Seventeen cables and hoses rise through the middle of a robot's turning joint, which is full of grease. A fixed pipe has to keep the two apart. Heights count from the top of the base's ceiling.
- Ceiling: hole Ø96 H7, from -35 to 0; the pipe is held here alone.
- A hollow shaft with a 106 mm bore turns round the pipe.
- A rotary shaft seal 100 x 120 x 12 sits in the turning part from 140 to 152, and is pushed over the pipe from above.
- A cable grip starts at 159.
- The bundle is 70 mm thick, twists by ±185° and enters from below in a bend.
- Up to 130°/s. 3,000 a year.

Seal and hollow shaft leave one sensible outside: 100 mm, with 3 mm of air to the turning bore. A 90 mm bore gives the bundle 10 mm all round and leaves a 5 mm wall.

I turn the pipe from C45 tube. The lower 35 mm is 96.06 mm, a press fit in the ceiling, and the step up to 100 mm lands on the ceiling's top face and sets the height. The top ends at 156, past the seal and short of the cable grip.

The lip would wear a track into soft steel, so its land is induction-hardened and ground, which C45 allows. The top end has a cone 5.5 mm long and 5.5 mm smaller in diameter, so that the lip slides on without folding. The bore's lower end opens in a small bell mouth, because the twisting cables rub there.

CAD program (FreeCAD, mm):

```python
"""Cable pipe. z counts from the base's underside, so the ceiling's top face, the brief's zero, is at z = 200."""

import FreeCAD as App
import Part
from FreeCAD import Vector

LEAD_IN = 0.5  # chamfer on seats, spigots and shaft ends
J1_RV_Z = 200
BASE_CEILING = 165
PIPE_D = 100
PIPE_SEAT_D = 96
PIPE_BORE = 90
PIPE_TOP = 356
SEAL_CONES = {"Pipe": 5.5}  # ISO 6194: the end that enters the lip is so much smaller, over the same length


def turned(profile):
    """A profile of (radius, height) revolved about the z axis."""
    points = [Vector(r, 0, z) for r, z in profile]
    face = Part.Face(Part.makePolygon(points + points[:1]))
    return face.revolve(Vector(0, 0, 0), Vector(0, 0, 1), 360)


seat_r = (PIPE_SEAT_D + 0.06) / 2
cone = SEAL_CONES["Pipe"]

outer = [
    (seat_r - LEAD_IN, BASE_CEILING),
    (seat_r, BASE_CEILING + LEAD_IN),
    (seat_r, J1_RV_Z),
    (PIPE_D / 2 - LEAD_IN, J1_RV_Z),
    (PIPE_D / 2, J1_RV_Z + LEAD_IN),
    (PIPE_D / 2, PIPE_TOP - cone),
    (PIPE_D / 2 - cone / 2, PIPE_TOP),
]
inner = [
    (PIPE_BORE / 2 + 2, BASE_CEILING),
    (PIPE_BORE / 2 + 0.7, BASE_CEILING + 2),
    (PIPE_BORE / 2, BASE_CEILING + 6),
    (PIPE_BORE / 2, PIPE_TOP - LEAD_IN),
    (PIPE_BORE / 2 + LEAD_IN, PIPE_TOP),
]  # bell-mouthed for the harness

result = turned(outer + inner[::-1])
Part.show(result)
```
